A hip housing has a long slot for its swinging lever. Something must close that slot from inside at every lever angle, and hold a sensor cable.

Datum: hip axis, x along the lever, z outward, mm.
- Housing: inside radius 45 at z = 4.5, growing outward at 3°; slot z 6.2 to 13.3, over 204°.
- Lever: z 7 to 12, 24 wide at radius 44.6 and widening to 28 outside the housing. Its underside has 3 mm holes at x = 19 and 40, and M3 threads at x = 24 and 32. It swings 160°.
- Fixed lugs reach radius 42.3 from z = 7 up, and fixed screw heads radius 42.8 from z = 13.1 up; a fixed frame starts at z = 15.5.
- Cable: 1.5 mm across, held at x = 38 with its axis at z = 4; it rolls away on a 13 mm radius. Its other end leaves the housing in a groove under the lever, and lies up to 12.6 to one side of the x axis at radius 44.6.

No load beyond the cable's pull. Grit, light rain, -10 to 45 °C. 1,600 a year.

The slot covers more than half the circle and the lever swings 160°, so the simplest shutter is a whole hoop that turns with the lever. It is moulded in acetal, which slides quietly if a knock pushes the housing onto it.

The hoop is 1.3 mm thick, 44.6 mm in radius, and with its rim runs from z = 4.4 to 14.8. It overlaps the slot by 1.8 mm below and 1.5 mm above, and passes between the fixed lugs and the housing. A 28 mm notch lets the lever and the cable through, and a rim along the lower edge stiffens what is left. The notch leaves 2 mm of the slot open on each side of the lever and 1.3 mm above it. In the lowest 3 mm it is 4 mm on each side, as the lever has a cable groove for either hip. So the slot is not closed as it must be, and grit and some rain can get in. The drive's output bearing has a felt seal of its own, and water drains by the slot, but the angle sensor's board inside the hoop has no such seal. A piece of closed-cell foam must be added, 1.5 mm thick and cut to fill the notch up to z = 14.8. It is stuck over the lever, down its edges and into the mouths of both grooves, where it gives way to the cable. With its outside at radius 44.6 it clears the fixed screw heads by 0.3 mm.

A tab under the lever carries two screw holes and two pegs. The round peg centres the hoop. The outer peg has flats, so it only sets the angle and can't fight the first one.

Two cheeks stand 1.4 mm apart and pinch the 1.5 mm cable. They flare on a 12 mm radius, so the cable doesn't kink where it leaves them.

CAD program (CadQuery, mm):

```python
"""Shutter. A hoop on the hip lever, which closes the lever's slot from inside; its tab grips the leg's cable."""

from math import radians, tan
import cadquery as cq

SLIP = 0.05
LEAD = 0.3  # lead-in chamfer
RIB_DRAFT = 0.6
CLEAR = {2: 2.4, 2.2: 2.6, 2.9: 3.3, 3: 3.4, 4: 4.5, 5: 5.5}
LEVER_Z = 7
CABLE_GRIP = 1.4
FENCE_Z = 3.2
SHUTTER_R, SHUTTER_T, SHUTTER_Z, SHUTTER_TOP, SHUTTER_RIM = 44.6, 1.3, 5.6, 14.8, (2.4, 1.2)  # rim: wide, thick
SHUTTER_TAB, SHUTTER_SCREWS, SHUTTER_NOTCH_W = (16.5, 10), ((24, 0), (32, 0)), 28  # tab: from, wide
SHUTTER_PEGS, SHUTTER_PEG_D, SHUTTER_PEG_L, SHUTTER_PEG_FLATS = ((19, 0), (40, 0)), 3, 2.5, 2.2  # they centre the hoop on the hip's axis within 0.15
SHUTTER_GRIP_X, CHEEK_T, CHEEK_FLAT, CHEEK_R = 38, 1.6, 3, 12  # the leg's cable rolls on a radius of 13

inner, rim_r = SHUTTER_R - SHUTTER_T, SHUTTER_R - SHUTTER_RIM[0]
slope = (SHUTTER_TOP - SHUTTER_Z) * tan(radians(RIB_DRAFT))
rim_z = SHUTTER_Z - SHUTTER_RIM[1]
peg = SHUTTER_PEG_D - SLIP

hoop = (
    cq.Workplane("XZ")
    .polyline([
        (rim_r, rim_z),
        (SHUTTER_R - LEAD, rim_z),
        (SHUTTER_R, rim_z + LEAD),
        (SHUTTER_R, SHUTTER_Z),
        (SHUTTER_R - slope, SHUTTER_TOP),
        (inner + slope, SHUTTER_TOP),
        (inner, SHUTTER_Z),
        (rim_r, SHUTTER_Z),
    ])
    .close()
    .revolve(360, (0, 0, 0), (0, 1, 0))
)

tab = cq.Workplane("XY", origin=(SHUTTER_TAB[0], 0, SHUTTER_Z)).box(
    inner + SHUTTER_T / 3 - SHUTTER_TAB[0], SHUTTER_TAB[1], LEVER_Z - SHUTTER_Z, centered=(False, True, False)
)

notch = (
    cq.Workplane("XY", origin=(inner, 0, LEVER_Z))
    .rect(10, SHUTTER_NOTCH_W)
    .extrude(SHUTTER_TOP + 1 - LEVER_Z, taper=-RIB_DRAFT)
)

# the grip's cheeks flare, so that the cable can't kink at their ends
grip_plane = cq.Workplane("XY", origin=(SHUTTER_GRIP_X, 0, FENCE_Z))
cheeks = (
    grip_plane
    .rarray(CABLE_GRIP + 2 * CHEEK_R, 1, 2, 1)
    .slot2D(CHEEK_FLAT + 2 * CHEEK_R, 2 * CHEEK_R, 90)
    .extrude(SHUTTER_Z - FENCE_Z)
    .intersect(
        grip_plane.rect(CABLE_GRIP + 2 * CHEEK_T, SHUTTER_TAB[1]).extrude(SHUTTER_Z - FENCE_Z)
    )
)

pegs = (
    cq.Workplane("XY", origin=(0, 0, LEVER_Z))
    .pushPoints(SHUTTER_PEGS)
    .circle(peg / 2)
    .extrude(SHUTTER_PEG_L)
    .faces(">Z")
    .edges()
    .chamfer(LEAD)
)

# the outer peg has flats, and only clocks the hoop
flats = (
    cq.Workplane("XY", origin=(SHUTTER_PEGS[1][0], 0, LEVER_Z))
    .rarray((SHUTTER_PEG_D + SHUTTER_PEG_FLATS) / 2, 1, 2, 1)
    .rect((SHUTTER_PEG_D - SHUTTER_PEG_FLATS) / 2, 2 * peg)
    .extrude(SHUTTER_PEG_L)
)

screws = (
    cq.Workplane("XY", origin=(0, 0, SHUTTER_Z))
    .pushPoints(SHUTTER_SCREWS)
    .circle(CLEAR[3] / 2)
    .extrude(LEVER_Z - SHUTTER_Z)
)

result = hoop.union(tab).cut(notch).union(cheeks).union(pegs.cut(flats)).cut(screws)
```
